Design the link between the hip roll and hip yaw drives, one shape for both legs (8,000 a year). The datum is the centre of the roll drive's output face; x forward, z up.

Roll output: 54 mm flange with an 18 mm pilot, six M4 and four 5 mm dowels on a 38 mm circle. The dowels stand 3.8 mm straight. A 53 mm round cover closes the access at x = 35.

Yaw drive: 84 mm body on the vertical line through the datum, output face down at z = -136, cap up to -66. It has a 5 mm peg hole in front at z = -130. A rear clamp pulls it forward with four M4 at y = ±46.3, z = -127 and -107. Its cable comes from the roll drive's centre; a rubber grip, 12 mm wide, 6.5 mm deep and 5 mm high, holds it at x = 25.75, z = -26.5.

Loads: 120 N m roll, 88 N m yaw, 1,100 N landing. The leg rolls 30 degrees inward past the pelvis, a 95 mm drum lying across at x = -20, z = 29.5, whose end is at y = 47.5 inboard, with a 1.3 mm broken edge. The roll drive's bracket has a 65 mm disc on the same axis, which reaches in front of x = 0 and out to y = 40.8 inboard.

Two drive axes meet here at right angles, and the yaw axis lies in the plane of the roll flange. That plane becomes the parting: the link is a die-cast A380 half shell in front of it, symmetrical so that it fits either leg.

The plate on the roll output is 4.2 mm thick. Each dowel takes 120 / (4 x 0.019) = 1,580 N, about 80 MPa in the aluminium. A 49 mm well gives access to the screws, and four 4 mm ribs tie it to the shell.

Below, two bored bands hold the yaw drive, with a peg at the front and threads for the clamp. The body is 100 mm wide there but narrows to 68 at z = -36; at full width it would strike the pelvis drum. At 30 degrees inward its edge passes the drum's rim with about 1 mm; a 70 mm waist would leave only about 0.2 mm, too little for painted castings. Walls rise to 4.6 mm at this waist. A 12 mm gap in the well's lower wall passes the cable, and tapers to 11 mm to squeeze its grip. The flange face is milled after casting.

The model, in build123d:

```python
"""Upper thigh. The origin is on the roll axis, 25 mm behind the brief's datum: x = 0 there is x = 25 here."""

import math
from bisect import bisect
from dataclasses import dataclass, replace
from functools import cache
from itertools import accumulate
from build123d import *

X, Y, Z = Vector(1, 0, 0), Vector(0, 1, 0), Vector(0, 0, 1)
HIP_YAW = Vector(25, 0, -124)
CAST_WALL = 2.8
LEAD_IN = 0.4
PITCH = {2.5: 0.45, 3: 0.5, 4: 0.7, 5: 0.8, 6: 1, 8: 1.25}
CLEARANCE = {2.5: 2.9, 2.9: 3.2, 3: 3.4, 4: 4.5, 5: 5.5, 6: 6.6}
TAPPING = (2.2, 2.9)  # thread-forming screws in plastic bosses
STOCK = 0.4  # left on cast faces and seats that are machined
CAP_HEAD = {2.2: (4.2, 1.5), 2.5: (4.5, 2), 2.9: (5.5, 2), 3: (5.5, 2.5), 4: (7, 3), 5: (8.5, 4)}  # ISO 4762: head, key
SUNK_HEAD = {3: (6.72, 2), 4: (8.96, 2.5), 5: (11.2, 3)}  # ISO 10642: head, key


@dataclass(frozen=True)
class Disc:
    """A magnetic code disc on a steel back, with a master track and a nonius track of one pole pair fewer.
    Its field falls to a twentieth within one pole's width, so that each chip reads its own disc alone."""
    chip: str
    pairs: int
    pole: float
    track_pitch: float
    bore: float
    d: float

    @property
    def reader(self):
        """The chip's middle from the axis."""
        return self.pairs * self.pole / math.pi - self.track_pitch / 2


@dataclass(frozen=True)
class Drive:
    name: str
    d: float
    length: float
    roller: tuple  # crossed roller bearing: bore, outside, width
    flange: float
    seal: float  # outside diameter of the output seal
    gear: tuple  # ring gear: pitch circle, outside, width, module
    motor: tuple  # stator outside, stator bore, rotor bore, height of the end windings
    ball: tuple  # rotor bearing: number, bore, outside, width
    tube: float  # outside of the cable tube
    shield: float  # seat of the end shield
    screw: float  # output and mounting screws
    output_circle: float
    mount_circle: float
    dowel: float
    peg: float  # side hole that a link's peg clocks
    board: float
    cap_circle: float
    mouth: float  # the socket's mouth from the axis
    plug: str
    pads: float  # the row of holes for the outgoing wires, from the axis
    pilot: float  # spigot on the output flange; the drive's plug passes the link's bore for it
    window: tuple  # for socket and plug in the cap: length behind the mouth, width, height under a hood
    bridge: tuple  # each pair of power switches: its middle from the axis, width, length
    rotor_disc: Disc
    output_disc: Disc

    @property
    def gear_z(self):
        return -LIP - self.roller[2]

    @property
    def flange_z(self):
        """The output flange's rear face, just short of the bearing's."""
        return self.gear_z + 0.1

    @property
    def stack_z(self):
        return self.gear_z - self.gear[2] - 0.5 - self.motor[3]

    @property
    def board_z(self):
        return CAP_HEIGHT - self.length

    @property
    def disc_z(self):
        """The back of the output's code disc."""
        return self.board_z + CHIP_HEIGHT + READ_GAP + DISC

    @property
    def lead_circle(self):
        return self.motor[0] - 8


LARGE = Drive("Large", 84, 70, (50, 66, 8), 54, 61, (64, 73.5, 16.5, 0.6), (75, 56, 46, 2.5), (6804, 20, 32, 7), 10, 78, 4, 38, 75, 5, 5, 76, 69, 28, "XT30 2+2", 20,
              18, (18, 22, 8.8), (28.5, 3.6, 13), Disc("iC-MU200", 32, 2, 4, 30, 44), Disc("iC-MU", 32, 1.28, 3.6, 9, 29))
LIP = 5  # output face to the crossed roller bearing
CAP_HEIGHT = 10.2
DISC, READ_GAP, CHIP_HEIGHT = 1.4, 0.4, 1  # a code disc's thickness, the air under it, and the height of its chip and of the power switches
OUTPUT_ANGLES = range(0, 360, 60)
DOWEL_ANGLES = (30, 150, 210, 330)  # the dowels alone carry the peak torque
POST_ANGLES = (60, 180, 300)  # these output screws pass the flange and draw the carrier against the bearing
PIN_PRESS = 0.02  # the steel peg's hole is reamed so much under size
PEG_Z = -6
PEG_DEPTH = 2.5  # of a steel peg, in the link and in the drive
GRIP = (12, 6.5, 5)
ROLL_FACE = 25  # output face of the hip roll drive, and parting of the upper thigh
YAW_FACE = -136  # output face of the hip yaw drive, under the roll axis
PLATE = {"Large": 4.2, "Small": 3.5}  # a link's wall on an output flange
WELL = {"Large": 49, "Small": 31}  # the well over the output screws, which a round cover closes
UPPER_THIGH_ROWS = [(YAW_FACE, -50, 50, -24, 73, 2.2, ROLL_FACE), (-100, -50, 50, -23, 76, 2.3, ROLL_FACE), (-68, -46, 46, -23, 76, 2.6, ROLL_FACE),
                    (-36, -34, 34, -23, 72, 3.1, ROLL_FACE), (37, -37, 37, -23, 64, 3.8, ROLL_FACE)]  # its waist clears the pelvis by about 1 at full inward roll
UPPER_THIGH_WALLS = (2.8, 3, 4.4, 4.6, 2.8)  # row by row
WELL_RIB, WELL_FLARE = 4, 3.5  # ribs and a flare tie a screw well to the shell round it
HIP_COVER_X = 60


def section(x, y0, y1, z0, z1, n, mid, slope, side):
    """The outline across X at x: y0 to y1 wide at height mid, z0 to z1 high. n: 2 an ellipse, 3 full, 6 nearly square; (above, below) if they differ. Both halves lean in from mid by slope, the draft."""
    y, half, edges = (y0 + y1) / 2, (y1 - y0) / 2, []
    for high, power in zip((z1 - mid, z0 - mid), n if isinstance(n, tuple) else (n, n)):
        if abs(high) < 1e-6:
            edges.append(Edge.make_line((x, y1, mid), (x, y0, mid)))
            continue
        lean = min(slope * abs(high), 0.6 * half)
        turns = [k * math.pi / 400 for k in range(401)]
        rise = [abs(math.sin(t)) ** (2 / power) if 0 < k < 400 else 0 for k, t in enumerate(turns)]
        fine = [(x, y + (half - lean * r) * math.copysign(abs(math.cos(t)) ** (2 / power), math.cos(t)), mid + high * r) for t, r in zip(turns, rise)]
        run = [0, *accumulate(map(math.dist, fine, fine[1:]))]
        spots = [(bisect(run, s := run[-1] * k / 12) - 1, s) for k in range(1, 12)]
        points = [fine[0], *((Vector(fine[i + 1]) - fine[i]) * ((s - run[i]) / (run[i + 1] - run[i])) + fine[i] for i, s in spots), fine[-1]]
        ways = [Vector(0, -lean, way * high).normalized() * (run[-1] / 12) for way in (1, -1)]
        edges.append(Edge.make_spline(points, ways, parameters=list(range(13)), scale=False))
    return Wire([edges[side < 0], Edge.make_line((x, y0, mid), (x, y1, mid))] if side else edges)


def rounded(s, depth, how):
    """Rows that close the end s over depth: a "dome", a barrel about "y" or "z" (which narrows at its tip, for draft), or "flat" with an edge of that radius."""
    x, y0, y1, z0, z1, n, mid = s
    y, out = (y0 + y1) / 2, []
    for f in (0.12, 0.2, 0.3, 0.4, 0.5, 0.6, 0.7, 0.8, 0.87, 0.93, 0.97, 0.99, 1):
        fy, fz = {"dome": (f, f), "y": (1, f), "z": (f, 1 - (1 - f) ** 4 * 1.3), "flat": (1, 1)}[how]
        edge = abs(depth) * (1 - f) * (how == "flat")
        out.append((x + depth * (1 - math.sqrt(1 - f * f)), y + (y0 - y) * fy + edge, y + (y1 - y) * fy - edge, mid + (z0 - mid) * fz + edge, mid + (z1 - mid) * fz - edge, n, mid))
    return out


def even(rows):
    """Rows at even steps, on curves that pass through the given ones and never overshoot them: a loft through uneven sections bulges."""
    flat = [(*r[:5], *(r[5] if isinstance(r[5], tuple) else (r[5], r[5])), r[6]) for r in rows]
    steps = [math.hypot(b[0] - a[0], max(abs(v - u) for u, v in zip(a[1:5], b[1:5]))) for a, b in zip(flat, flat[1:])]
    rates = [[(v - u) / h for u, v in zip(a, b)] for a, b, h in zip(flat, flat[1:], steps)]
    slopes = [rates[0], *([2 * p * q / (p + q) if p * q > 0 else 0 for p, q in zip(a, b)] for a, b in zip(rates, rates[1:])), rates[-1]]
    out, count = [], min(max(round(sum(steps) / 15), 16), 32)
    for i in range(count):
        s, k = i * sum(steps) / (count - 1), 0
        while k < len(steps) - 1 and s > steps[k]:
            s, k = s - steps[k], k + 1
        t, h = s / steps[k], steps[k]
        r = [(1 + 2 * t) * (1 - t) ** 2 * a + t * (1 - t) ** 2 * h * p + t * t * (3 - 2 * t) * b + t * t * (t - 1) * h * q for a, b, p, q in zip(flat[k], flat[k + 1], slopes[k], slopes[k + 1])]
        out.append((*r[:5], (r[5], r[6]), r[7]))
    return out


def laid(rows, wall, start, end, past):
    rows = [(*r[:5], r[5] if len(r) > 5 else 2.5, r[6] if len(r) > 6 else (r[3] + r[4]) / 2) for r in rows]
    if wall:
        slope = lambda k, i: (rows[min(k + 1, len(rows) - 1)][i] - rows[max(k - 1, 0)][i]) / (rows[min(k + 1, len(rows) - 1)][0] - rows[max(k - 1, 0)][0])
        rows = [(r[0], *(r[i] + wall * math.hypot(1, slope(k, i)) * (1 if i % 2 else -1) for i in range(1, 5)), *r[5:]) for k, r in enumerate(rows)]
    for way, how in ((1, start), (-1, end)):
        first, rest = (rows[0], rows[1:]) if way > 0 else (rows[-1], rows[-2::-1])
        first = (first[0] + way * (wall if how else -past * bool(wall)), *first[1:])
        rows = ((rounded(first, way * max(how[0] - wall, 1), how[1]) if how else [first]) + rest)[::way]
    return even(rows)


def body(rows, wall=0.0, start=None, end=None, side=0, past=1.0, draft=1.5, at=Plane.XY):
    """A smooth solid along X through rows (x, y0, y1, z0, z1, n, mid); n and mid may be left off; mid = z0 (a flat bottom) is for solid bodies with square or dome ends only.
    start, end: (depth, "dome", "y", "z" or "flat") closes that end inside the first or last x, round or with an edge radius, and the next row lies further in than depth; None cuts it square and leaves it open.
    With wall: the room inside, which runs past an open end. side: 1 or -1 gives only what lies above or below mid; a room then reaches 1 past it, so that a half shell is the one less the other. at: where X, Y and Z lie."""
    rows = [(*r[:6], r[6] - side * bool(wall)) for r in laid(rows, wall, start, end, past)]
    near = [(rows[max(k - 1, 0)], rows[min(k + 1, len(rows) - 1)]) for k in range(len(rows))]
    steep = [min(math.hypot(1, max(abs(b[1] - a[1]), abs(b[2] - a[2])) / (b[0] - a[0])), 4) for a, b in near]
    return Solid.make_loft([at * section(*r, math.tan(math.radians(draft)) * s, side) for r, s in zip(rows, steep)])


FRONT_VIEW = Plane((0, 0, 0), x_dir=Z, z_dir=X)  # rows: z, -left, -right, back, front


@dataclass(frozen=True)
class Bore:
    """A drilled hole from `at` along `way`; tapped `tap` deep, countersunk to `sink`, or reamed."""
    at: Vector
    way: Vector
    d: float
    depth: float
    tap: float = 0
    sink: float = 0
    ream: bool = False


@dataclass(frozen=True)
class Screw:
    """A screw whose head bears at `at`; it passes `grip` of the near piece along `way`. Machine screws go in with medium thread locker."""
    at: Vector
    way: Vector
    d: float
    length: float
    grip: float
    sunk: bool = False

    @property
    def name(self):
        if self.d in TAPPING:
            return f"Tapping screw {self.d}x{self.length}"
        return f"{'Countersunk' if self.sunk else 'Cap'} screw M{self.d}x{self.length}"

    @property
    def joint(self):
        return self.at + self.way * self.grip

    @property
    def clear(self):
        return Bore(self.at, self.way, CLEARANCE[self.d], self.grip + 0.3, sink=round(SUNK_HEAD[self.d][0], 2) if self.sunk else 0)

    @property
    def tapped(self):
        deep = self.length - self.grip + 2 * PITCH[self.d]
        return Bore(self.joint, self.way, self.d, deep + 2 * PITCH[self.d], tap=deep)

    @property
    def tapped_through(self):
        return replace(self, length=self.length + 2).tapped

    def pilot(self):
        """The cored hole in which a tapping screw forms its thread."""
        return cone(self.joint - self.way, self.way, round(0.83 * self.d, 1), self.length - self.grip + 3, -0.6)

    def pocket(self, high=60):
        """The cored pocket for the head."""
        return cone(self.at, -self.way, SUNK_HEAD[self.d][0] + 2.2 if self.sunk else CAP_HEAD[self.d][0] + 0.7, high, 1)

    def notch(self, out, rise):
        """It opens that pocket toward `out`, so that a wall which would run out thin ends blunt."""
        return self.pocket().translate(out - self.way * rise)

    def tower(self, wall=2, proud=2, high=70):
        """The boss round that pocket, from the joint face to the wall."""
        return cone(self.joint + self.way * proud, -self.way, CAP_HEAD[self.d][0] + 0.4 + 2 * wall, high, 1)

    def boss(self, high=70, proud=2, draft=1):
        """The boss that takes the thread."""
        return cone(self.joint - self.way * proud, self.way, 2 * self.d, high, draft)


@dataclass(frozen=True)
class Casting:
    """A moulded or die-cast shape: the cavity forms `skin` and leaves along the parting plane's normal, the core forms `room`.
    Its `seats` are cast under size and bored; its `faces` lie on a drive, and are milled flat; a `tongue` reaches past the parting, into the core."""
    skin: Part
    room: Part
    parting: Plane
    seats: tuple = ()
    faces: tuple = ()
    tongue: Part = None


def spot(at, way, toward=None):
    return Location(Plane(at, x_dir=toward, z_dir=way))


def point(place, at):
    return (place * Pos(at)).position


def heading(place, way):
    return point(place, way) - place.position


def polar(radius, angle, z=0):
    return Vector(radius * math.cos(math.radians(angle)), radius * math.sin(math.radians(angle)), z)


def moved(place, things):
    """Holes or screws, taken from a unit's frame into the link's."""
    return [replace(t, at=point(place, t.at), way=heading(place, t.way)) for t in things]


def cone(at, way, d, length, draft=0.0):
    """A round bar of diameter d at `at` that widens by `draft` along `way`."""
    plane = Plane(at, z_dir=way)
    if not draft:
        return Solid.make_cylinder(d / 2, length, plane)
    return Solid.make_cone(d / 2, d / 2 + length * math.tan(math.radians(draft)), length, plane)


def seat(s, place, front=0, back=None):
    """The bored seat of a drive, from one height on the drive to another."""
    back = -s.length if back is None else back
    return Bore(point(place, Z * front), heading(place, Z * math.copysign(1, back - front)), s.d, abs(back - front))


def cored(bore, beyond=0):
    """What the core forms of a seat: the seat under size, and a clear room that goes on `beyond` its end."""
    clear = [cone(bore.at + bore.way * (bore.depth - 1), bore.way, bore.d + 0.4, beyond + 1)] if beyond else []
    return [cone(bore.at, bore.way, bore.d - 2 * STOCK, bore.depth), *clear]


def flange_face(s, place):
    """Where a link lies on an output flange."""
    return Bore(place.position, heading(place, Z), s.flange + 4, 0)


def peg(s, place, way, z=PEG_Z):
    """The place of the steel peg in a link that enters the side hole of a drive which faces `way`."""
    return spot(point(place, Z * z) + way * (s.d / 2 - PEG_DEPTH), way)


def peg_hole(s, place):
    return Bore(point(place, Z * (PEG_DEPTH - 0.5)), heading(place, Z), s.peg - PIN_PRESS, PEG_DEPTH + 0.7, ream=True)


def slab(corners, axis, start, end, draft=0.0, radius=0.0, wider=0.0):
    """A polygon carried along "x", "y" or "z" from start to end, growing by `draft`; corners are on the other two axes, in their order."""
    flat = [Vector(*c) for c in corners]
    sense = math.copysign(1, sum(a.cross(b).Z for a, b in zip(flat, flat[1:] + flat[:1])))
    normals = [(b - a).normalized().cross(Z) * sense for a, b in zip(flat, flat[1:] + flat[:1])]
    wires = []
    for level, grow in ((start, wider), (end, wider + abs(end - start) * math.tan(math.radians(draft)))):
        grown = [c + (m + n) * (grow / (1 + m.dot(n))) for c, m, n in zip(flat, normals[-1:] + normals, normals)]
        wire = Wire.make_polygon([{"x": (level, p.X, p.Y), "y": (p.X, level, p.Y), "z": (p.X, p.Y, level)}[axis] for p in grown])
        face = Face(wire)
        wires.append(face.fillet_2d(radius, face.vertices()).outer_wire() if radius else wire)
    if not draft:
        return Solid.extrude(Face(wires[0]), {"x": X, "y": Y, "z": Z}[axis] * (end - start))
    return Solid.make_loft(wires, ruled=True)


def oblong(u0, u1, v0, v1):
    return [(u0, v0), (u1, v0), (u1, v1), (u0, v1)]


def cut(*tools):
    add(list(tools), mode=Mode.SUBTRACT, clean=False)


def join(*solids):
    add(list(solids), clean=False)


def trim(tool):
    add(tool, mode=Mode.INTERSECT, clean=False)


def drill(holes):
    """Cuts drilled holes with their points, threads and countersinks."""
    tools = []
    for h in holes:
        r = (h.d - PITCH[h.d]) / 2 if h.tap else h.d / 2
        mouth = [(h.sink / 2, -0.2), (h.sink / 2, 0), (h.d / 2, (h.sink - h.d) / 2)] if h.sink else [(h.d / 2, -0.2)]
        thread = [(h.d / 2, h.tap), (r, h.tap)] if h.tap else []
        profile = [(0, -0.2), *mouth, *thread, (r, h.depth), (0, h.depth + 0.6 * r)]
        tools.append(spot(h.at, h.way) * Solid.revolve(Face(Wire.make_polygon([(u, 0, v) for u, v in profile])), 360, Axis.Z))
    if tools:
        cut(*tools)


def mill(steps):
    """Cuts milled steps and slots, each given as the box (x0, x1, y0, y1, z0, z1) that the cutter clears and the axis that it runs along."""
    if steps:
        cut(*(slab(oblong(*box[:4]), "z", *box[4:6]) for box in steps))


def output_screws(s, plate):
    short, long = {4: (12, 25), 3: (10, 20)}[s.screw]
    return [Screw(polar(s.output_circle / 2, a, plate), -Z, s.screw, long if a in POST_ANGLES else short, plate, sunk=True) for a in OUTPUT_ANGLES]


def output_holes(s, plate, past=0.6):
    """What a link has where it lies on an output flange: pilot bore, dowel holes and countersunk holes."""
    dowels = [Bore(polar(s.output_circle / 2, a), Z, s.dowel, plate + past, ream=True) for a in DOWEL_ANGLES]
    return [Bore(Vector(), Z, s.pilot, plate + 0.6, sink=s.pilot + 2 * LEAD_IN, ream=True), *dowels, *(w.clear for w in output_screws(s, plate))]


def well(s, place, top):
    """The well over a link's output screws, and the recess of its round cover `top` above the flange."""
    way = heading(place, Z)
    return [cone(point(place, Z * PLATE[s.name]), way, WELL[s.name], 80, 1), cone(point(place, Z * top), way, WELL[s.name] + 4.4, 40, 3)]


def well_wall(s, place, top):
    """It flares out under the cover's recess, so that the full wall runs round that into the shell."""
    r, foot = WELL[s.name] / 2 + CAST_WALL, top - CAST_WALL - WELL_FLARE
    profile = [(0, 0), (r, 0), (r + foot / 50, foot), (r + foot / 50 + WELL_FLARE, foot + WELL_FLARE), (r + WELL_FLARE + 4, 80), (0, 80)]
    return place * Solid.revolve(Face(Wire.make_polygon([(u, 0, v) for u, v in profile])), 360, Axis.Z)


def well_ribs(s, place, angles):
    rib = slab(oblong(WELL[s.name] / 2, 90, -WELL_RIB / 2, WELL_RIB / 2), "z", 1, 60, 1)
    return [place * rib.rotate(Axis.Z, a) for a in angles]


def thickened(rows, walls):
    """Rows for a room that leaves `walls` in place of the usual one."""
    return [(z, back + t, front - t, right + t, left - t, *rest) for (z, back, front, right, left, *rest), t in zip(rows, (wall - CAST_WALL for wall in walls))]


FORWARD = Plane((0, 0, 0), z_dir=X)
ROLL_OUTPUT = spot(X * ROLL_FACE, X, Y)
YAW_DRIVE = spot((HIP_YAW.X, 0, YAW_FACE), -Z, X)
YAW_SCREWS = [Screw(Vector(ROLL_FACE - 8, side * 46.3, z), X, 4, 16, 8) for side in (1, -1) for z in (-127, -107)]
YAW_SEAT, YAW_PEG = seat(LARGE, YAW_DRIVE, back=-48), peg(LARGE, YAW_DRIVE, X)
THIGH_GRIP = spot((50.75, 0, -26.5), -Z, Y)


@cache
def upper_thigh_casting():
    shape = dict(end=(37, "z"), side=1, at=FRONT_VIEW)
    with BuildPart() as skin:
        join(body(UPPER_THIGH_ROWS, **shape))
        trim(slab(oblong(-70, 70, YAW_FACE + 0.1, 60), "x", ROLL_FACE - 1, 90, -0.7))
        cut(*well(LARGE, ROLL_OUTPUT, HIP_COVER_X - ROLL_FACE))
    with BuildPart() as room:
        join(body(thickened(UPPER_THIGH_ROWS, UPPER_THIGH_WALLS), CAST_WALL, **shape))
        cut(*(slab(oblong(-70, 70, *z), "x", ROLL_FACE - 2, 90, 1) for z in ((YAW_FACE - 5, -125), (-109, -105))))  # seats of the yaw drive
        trim(slab(oblong(-70, 70, -150, 33.5), "x", ROLL_FACE - 2, 90, -2))
        cut(well_wall(LARGE, ROLL_OUTPUT, HIP_COVER_X - ROLL_FACE), *well_ribs(LARGE, ROLL_OUTPUT, (190, 235, 305, 350)), *(w.boss(30) for w in YAW_SCREWS))
        cut(*(cone((ROLL_FACE + 0.8, side * 30, -37), X, 2 * WELL_RIB, 60, 1) for side in (1, -1)))  # ejector bosses, where the long ribs meet the shell
        join(*cored(YAW_SEAT, 23), slab(oblong(-6, 6, -34, -23.5), "x", ROLL_FACE - 1, THIGH_GRIP.position.X + GRIP[1] / 2, -1))
    return Casting(skin.part, room.part, FORWARD.offset(ROLL_FACE), [YAW_SEAT], [flange_face(LARGE, ROLL_OUTPUT)])


UPPER_THIGH_HOLES = moved(ROLL_OUTPUT, output_holes(LARGE, PLATE["Large"])) + [w.tapped for w in YAW_SCREWS] + [peg_hole(LARGE, YAW_PEG)]
casting = upper_thigh_casting()
holes = UPPER_THIGH_HOLES
steps = ()

with BuildPart() as piece:
    join(casting.skin)
    if casting.room:
        cut(casting.room)
    for bore in casting.seats:
        cut(cone(bore.at, bore.way, bore.d, bore.depth))
    mill(steps)
    drill(holes)

result = piece.part
```
